- Housing that tilts in a robot's forearm fork and carries the last drive. Datum: tilt axis (y) crossing tool axis (z).
- Fork: 66 mm wide inside; free to 58 mm behind the tilt axis.
- Tilt reducer's output: 32 mm pilot, face at y −25.5, eight M3 on 23 mm, two 3 mm pins at radius 11.5. Its seal is 56 mm outside, 3.5 wide.
- Opposite, from outside inward: seal 37 × 2.5 mm, spring 1 mm, ball bearing 30 × 37 × 4 mm. The cables come in through them, in a hollow axle of 25 mm bore.
- Tool drive: 43 mm pilot, flange at z 54, six M2.5 on 50 mm; it reaches back to z −10, where its cables plug in.
- A front piece screws on at z 54, at (±24.5, ±22.5).
- Peaks: 28 N m tilting, 9 N m about z.
- Hosed down. The housing needs an earth wire, fixed inside. Build 300 a year.

Almost every face here is a seat, a bore or a thread, so a casting would be machined all over anyway. I mill it from a 6061 block in four set-ups and paint it black.

It is 62 mm wide, 2 mm clear of each prong. Its rear corners swing within 55 mm of the axis, inside the 58 mm allowed.

A cable room opens on one side through a 60 × 45 mm hatch, so the plugs can be reached with the drive in place. The bore for the tool drive runs from the front into this room. Four M3 threads and a flat seat take the hatch.

The wall on the tilt output is 3 mm thick. Its screws go in from the bearing side. The bearing has to be in before the housing enters the fork, so they pass through its 30 mm inner ring, before the hollow axle goes in; the heads measure 28.5 mm over all. Bearing and seal share one 37 mm bore. A ledge left in a corner of the room takes an M3 earth screw.

CAD program (CadQuery, mm):

```python
"""Wrist."""

import math
import cadquery as cq

WRIST = 78
PRESS = 0.01
DOWEL_FIT = 0.02
LEAD_IN = 0.4  # a lead-in chamfer
PITCH = {2.5: 0.45, 3: 0.5}
CLEAR = {3: 3.4}
DRILL_POINT = math.tan(math.radians(20))  # of a 140 degree drill, a millimetre of radius


def polar(r, degrees):
    return r * math.cos(math.radians(degrees)), r * math.sin(math.radians(degrees))


def circle_of(pcd, count, phase=0):
    return [polar(pcd / 2, phase + 360 * k / count) for k in range(count)]


def grid(x, y):
    return [(a * x, b * y) for a, b in ((1, 1), (-1, 1), (-1, -1), (1, -1))]


def spun(place, spots, points):
    """A half section (r, z) turned about the normal of place, at each of the spots."""
    tool = cq.Workplane("XZ").polyline(points).close().revolve(360, (0, 0, 0), (0, 1, 0)).val()
    return place.pushPoints(spots).eachpoint(lambda loc: tool.moved(loc), True)


def tapped(place, spots, m, engaged):
    thread = engaged + 1.6 * PITCH[m]
    r, h = m / 2, thread + 1.6 * PITCH[m]
    core = r - PITCH[m] / 2
    return spun(place, spots, [(0, 0), (r, 0), (r, -thread), (core, -thread), (core, -h), (0, -h - core * DRILL_POINT)])


def seat(place, d, depth, lead=LEAD_IN):
    """An H7 bore with a lead-in."""
    r = d / 2
    return spun(place, [(0, 0)], [(0, 0), (r + lead, 0), (r, -lead), (r, -depth), (0, -depth)])


def pocket(place, x0, x1, y0, y1, r, depth):
    """A room with round corners, milled along X."""
    return place.moveTo((x0 + x1) / 2, (y0 + y1) / 2).rect(x1 - x0, y1 - y0).extrude(-depth).edges("|X").fillet(r)


R5 = dict(nose=48, nose_l=15.5, out=32, out_pcd=23, out_count=8, out_m=3)
R6 = dict(nose_l=16, flange_t=5, pcd=50, count=6, m=2.5)
FRAMELESS = dict(J6=dict(flange_t=3, pilot=43))
SUPPORT_SPRING = 1
BEARING = {"6706": (30, 37, 4)}
SEAL = {"J5 drive": (R5["nose"], 56, 3.5), "J5 axle": (32, 37, 2.5)}  # shaft, seat, width; moulded to order
OUTPUT_DOWEL = dict(J5=(3, 6, 3.5))  # diameter, length, depth of the output's holes

NOSE_R = 43
J5_SEAT = 41
WRIST_X, WRIST_Y = 33, 31
WRIST_REAR = -44
WRIST_FACE = 30
WRIST_CORNER = 14
WRIST_FRONT = WRIST - (R6["nose_l"] + R6["flange_t"]) - FRAMELESS["J6"]["flange_t"]
SECTION_Z, HATCH_TOP = 34, 30.5  # where the rounded section begins; the upper end of the hatch seat
NOSE_SCREWS = grid(24.5, 22.5)
J5_Y, J5_WALL = R5["nose_l"] - J5_SEAT, 3
HATCH_ROOM = (WRIST_REAR + 5, 21, -22.5, 22.5, 6.5)
HATCH_SCREWS = [(26, 17.5), (26, -17.5), (-35, 26.5), (-35, -26.5)]
WRIST_ROOM, LEDGE_DEPTH, LEDGE = 54, 16, (-21, 12)  # depth of the cable room; the earth screw's ledge in its corner

DRIVE_SIDE = cq.Workplane("XZ", origin=(0, -WRIST_Y, 0))
J5_OUT = cq.Workplane("XZ", origin=(0, J5_Y, 0))
AXLE_SIDE = cq.Workplane("ZX", origin=(0, WRIST_Y, 0))
HATCH_AT = cq.Workplane(cq.Plane((WRIST_FACE, 0, 0), (0, 0, 1), (1, 0, 0)))
LEDGE_AT = cq.Workplane(cq.Plane((WRIST_FACE - LEDGE_DEPTH, 0, 0), (0, 0, 1), (1, 0, 0)))
FRONT = cq.Workplane("XY", origin=(0, 0, WRIST_FRONT))

# body with the hatch seat
wrist = (
    cq.Workplane("XZ")
    .polyline([
        (-WRIST_X, WRIST_REAR), (WRIST_FACE, WRIST_REAR), (WRIST_FACE, HATCH_TOP),
        (WRIST_X, HATCH_TOP), (WRIST_X, SECTION_Z), (-WRIST_X, SECTION_Z),
    ])
    .close()
    .extrude(WRIST_Y, both=True)
    .faces("<X").edges("<Z").fillet(WRIST_CORNER)
)

# rounded corners
wrist = wrist.union(
    FRONT.rect(2 * WRIST_X, 2 * WRIST_Y).extrude(SECTION_Z - WRIST_FRONT).edges("|Z").fillet(WRIST_CORNER)
)

# cable room, room for the J6 motor, room for the cable loop
wrist = (
    wrist
    .cut(pocket(HATCH_AT, *HATCH_ROOM, LEDGE_DEPTH))
    .cut(pocket(LEDGE_AT, LEDGE[0], *HATCH_ROOM[1:], WRIST_ROOM - LEDGE_DEPTH))
    .cut(pocket(LEDGE_AT, HATCH_ROOM[0], LEDGE[0] + 14, HATCH_ROOM[2], LEDGE[1], HATCH_ROOM[4], WRIST_ROOM - LEDGE_DEPTH))
)

# J5 seal seat, room for the J5 reducer, J5 output pilot
seal_d, seal_w = SEAL["J5 drive"][1:]
wrist = (
    wrist
    .cut(seat(DRIVE_SIDE, seal_d, seal_w))
    .cut(cq.Workplane("XZ", origin=(0, seal_w - WRIST_Y, 0)).circle((R5["nose"] + 2) / 2).extrude(-1))
    .cut(seat(cq.Workplane("XZ", origin=(0, J5_Y - 1, 0)), R5["out"], 1, lead=0.3))
)

# J5 output screws
output_spots = circle_of(R5["out_pcd"], R5["out_count"], 180 / R5["out_count"])
wrist = wrist.cut(J5_OUT.pushPoints(output_spots).circle(CLEAR[R5["out_m"]] / 2).extrude(-J5_WALL - 1))

# A diamond pin and a round dowel, unevenly spaced, clock each link on its output and carry the peak torque with the screws.
dowel_spots = [polar(R5["out_pcd"] / 2, angle) for angle in (0, 360 / R5["out_count"] - 180)]
wrist = wrist.cut(J5_OUT.pushPoints(dowel_spots).circle((OUTPUT_DOWEL["J5"][0] - DOWEL_FIT) / 2).extrude(-J5_WALL - 1))

# bearing shoulder, bearing and seal seat
bearing_depth = SEAL["J5 axle"][2] + SUPPORT_SPRING  # behind the seal and the wave spring
wrist = (
    wrist
    .cut(AXLE_SIDE.circle(34.6 / 2).extrude(-10))
    .cut(seat(AXLE_SIDE, SEAL["J5 axle"][1] - PRESS, bearing_depth + BEARING["6706"][2]))
)

# earth screw, hatch screws
wrist = (
    wrist
    .cut(tapped(LEDGE_AT, [(-32, 17)], 3, 5))
    .cut(tapped(HATCH_AT, HATCH_SCREWS, 3, 5))
)

# J6 motor pilot, J6 reducer screws, nose screws
wrist = (
    wrist
    .cut(seat(FRONT, FRAMELESS["J6"]["pilot"], WRIST_FRONT - 12))
    .cut(tapped(FRONT, circle_of(R6["pcd"], R6["count"]), R6["m"], 4))
    .cut(tapped(FRONT, NOSE_SCREWS, 3, 6))
)

# zero mark: a drilled dot that faces another across the joint's gap at its zero
wrist = wrist.cut(
    spun(
        cq.Workplane("ZX", origin=(0, WRIST_Y, NOSE_R + 4)),
        [(0, 0)],
        [(0, 0), (1, 0), (1, -0.5), (0, -0.5 - DRILL_POINT)],
    )
)

result = wrist
```
